- Does two jobs at a robot's wrist: sets the angle of a reducer on its housing, and gives a zeroing gauge a mark to find.
- Datum: the front face of the reducer's flange, at a point 54 mm from the axis.
- The flange is 17 mm thick, with a slot 5.04 mm wide. Behind it the aluminium housing has a reamed 5 mm hole, 10 mm deep.
- Gauge: a sprung 3 mm pin with a pointed tip. Drawn back, its tip passes 7 mm above the face; pushed out, it slides until it drops into the mark.
- The reducer's turning output, 49 mm in radius, runs alongside.
- Light load; must not work loose. 1,000 a year.

One turned pin does both jobs, so the mark cannot shift against the reducer. Its shank is 5.03 mm across and 25 mm long: 17 mm pass through the flange and 8 mm press into the housing with 0.03 mm of grip.

The head stands 6 mm high, 1 mm below the gauge's tip when that is drawn back, so the wrist turns freely. It is 8 mm across, which keeps it 1 mm off the turning output. A 90° cone, 5 mm wide, is cut in its top. The gauge's pin slides over the rim and drops up to 2.5 mm at the centre, a clear signal.

I choose C45 because the gauge rubs on the head each time the axis is zeroed. The shank is turned on the bar, the head faced and coned in a collet, and the pin is oiled.

CAD program (build123d, mm):

```python
"""Notch pin."""

import math
from typing import NamedTuple
from build123d import *

PITCH = {2.5: 0.45, 3: 0.5, 4: 0.7, 5: 0.8, 6: 1, 8: 1.25, 10: 1.5, 12: 1.75, 16: 2}
CLEARANCE = {2.5: 2.9, 3: 3.4, 4: 4.5, 5: 5.5, 6: 6.6, 8: 9, 12: 14}
COUNTERBORE = {3: 6.5, 4: 8.5, 5: 10, 6: 11, 8: 15}
DOWEL_LENGTH = {4: 12, 6: 20}


def polar(r, angle):
    return r * math.cos(math.radians(angle)), r * math.sin(math.radians(angle))


def ring(circle, count, start=None):
    """Evenly spaced places on a pitch circle, half a step off the axes unless a start is given."""
    return [polar(circle / 2, (180 / count if start is None else start) + 360 * k / count) for k in range(count)]


class Holes(NamedTuple):
    """Like holes that go into a face. Tapped ones are d at the thread; sunk is the depth of a counterbore above the mouth."""
    mouth: Plane
    at: list
    d: float
    depth: float
    tapped: bool = False
    sunk_d: float = 0
    sunk: float = 0
    pitch: float = 0

    @property
    def lead(self):
        return self.pitch or PITCH[self.d]

    @property
    def drill(self):
        return round(self.d - self.lead + 0.001, 1) if self.tapped else self.d

    @property
    def drilled(self):
        return self.depth + 2 * self.lead if self.tapped else self.depth


class Screws(NamedTuple):
    """A set of screws whose heads bear on one plane; grip is what they pass through before their thread."""
    size: int
    length: int
    under: Plane
    at: list
    grip: float
    kind: str = "ISO4762"

    @property
    def name(self):
        return f"{self.kind} M{self.size}x{self.length}"

    def clear(self, sunk=0, beyond=4):
        return Holes(self.under, self.at, CLEARANCE[self.size], self.grip + beyond, False, COUNTERBORE.get(self.size, 0), sunk)

    def tapped(self):
        return Holes(self.under.offset(-self.grip), self.at, self.size, self.length - self.grip + 2 * PITCH[self.size], True)

    def places(self, frame):
        return [frame * self.under.location * Pos(u, v) for u, v in self.at]


class Dowel(NamedTuple):
    """A pin that clocks a joint. Its seat looks out of the piece that holds it, and held is how deep it is pressed in there."""
    seat: Plane
    d: int
    held: float

    def hole(self):
        return Holes(self.seat, [(0, 0)], self.d - K6, self.held + 2)

    def place(self, frame):
        return frame * self.seat.offset(-self.held).location


class Bearing(NamedTuple):
    name: str
    bore: float
    outside: float
    width: float
    grams: int = 0


class Reducer(NamedTuple):
    """A reducer; the face that seats on its housing is z = 0 and its output looks to +z. Pairs are diameter and height."""
    name: str
    ratio: int
    flange: tuple
    spigot: tuple
    output: tuple
    recess: tuple
    bearing: Bearing
    bearings_at: tuple
    case_screw: tuple  # size, length, pitch circle, count, depth of the heads
    output_screw: tuple  # size, places
    input_bore: float
    grams: int
    pins: tuple  # the dowels of its case and of its output: diameter, radius, angle
    wave_bearing: Bearing = None  # where the wave generator runs in ball bearings of the unit's own
    wave_bearings_at: tuple = ()
    cover: float = 0  # how far the housing of the first of them stands out behind the spigot

    def case_dowel(self, mount):
        d, r, angle = self.pins[0]
        return Dowel(mount.shift_origin(mount.from_local_coords((*polar(r, angle), 0))), d, DOWEL_LENGTH[d] / 2)

    def output_dowel(self, mount):
        d, r, angle = self.pins[1]
        return Dowel(Plane(mount.from_local_coords((*polar(r, angle), self.output[1])), x_dir=mount.x_dir, z_dir=-mount.z_dir), d, DOWEL_LENGTH[d] / 2)

    def case_screws(self, mount):
        size, length, circle, count, sunk = self.case_screw
        return Screws(size, length, mount.offset(self.flange[1] - sunk), ring(circle, count), self.flange[1] - sunk)

    def output_screws(self, mount, grip, length):
        return Screws(self.output_screw[0], length, mount.offset(self.output[1] + grip), self.output_screw[1], grip)


K6 = 0.01  # how tight a bearing's ring sits
A4_REDUCER = Reducer("hollow-shaft strain wave reducer size 25 with input bearings, ratio 50", 50, (120, 17), (90, 25), (98, 40), (56, 3),
                     Bearing("crossed roller", 78, 100, 12), (5,), (5, 25, 109, 12, 0),
                     (6, [polar(43, a + b) for a in (90, 270) for b in (-20, 0, 20)]), 19, 2000, ((5, 54, 90), (4, 43, 0)),
                     Bearing("6806", 30, 42, 7), (-34, 4.5), 10)
NOTCH_PIN = (8, 6, 5, 8)  # diameter and height of its head, diameter of the cone in it, and depth in the wrist housing; it also clocks the A4 reducer


def spun(profile, plane=Plane.XY):
    """A solid of revolution from radii and heights."""
    points = [(r, 0, z) for r, z in profile]
    return plane * Solid.revolve(Face(Wire.make_polygon([p for p, q in zip(points, points[1:] + points[:1]) if p != q])), 360, Axis.Z)


def stepped(steps, bore=0.0, chamfer=0.5):
    """The profile of a shaft from its steps (diameter, from, to), with a chamfer wherever a step stands free."""
    profile = []
    for k, (d, start, end) in enumerate(steps):
        before, after = steps[k - 1][0] if k else 0, steps[k + 1][0] if k + 1 < len(steps) else 0
        first, last = (min(chamfer, (d - other) / (4 if d - other > 0.5 else 2)) if other < d else 0 for other in (before, after))
        profile += [(d / 2 - first, start), (d / 2, start + first), (d / 2, end - last), (d / 2 - last, end)]
    profile = [(bore / 2, steps[0][1]), *profile, (bore / 2, steps[-1][2])]
    return [p for p, q in zip(profile, profile[1:] + [None]) if p != q]


def notch_pin_profile():
    """Its head stands on z = 0."""
    head, high, _, deep = NOTCH_PIN
    return stepped([(A4_REDUCER.pins[0][0] + 0.03, -A4_REDUCER.flange[1] - deep, 0), (head, 0, high)], chamfer=0.4)[1:-1]


profile, (_, high, cone, _) = notch_pin_profile(), NOTCH_PIN
with BuildPart() as pin:
    add(spun([(0, profile[0][1]), *profile, (cone / 2, high), (0, high - cone / 2)]))

result = pin.part
```
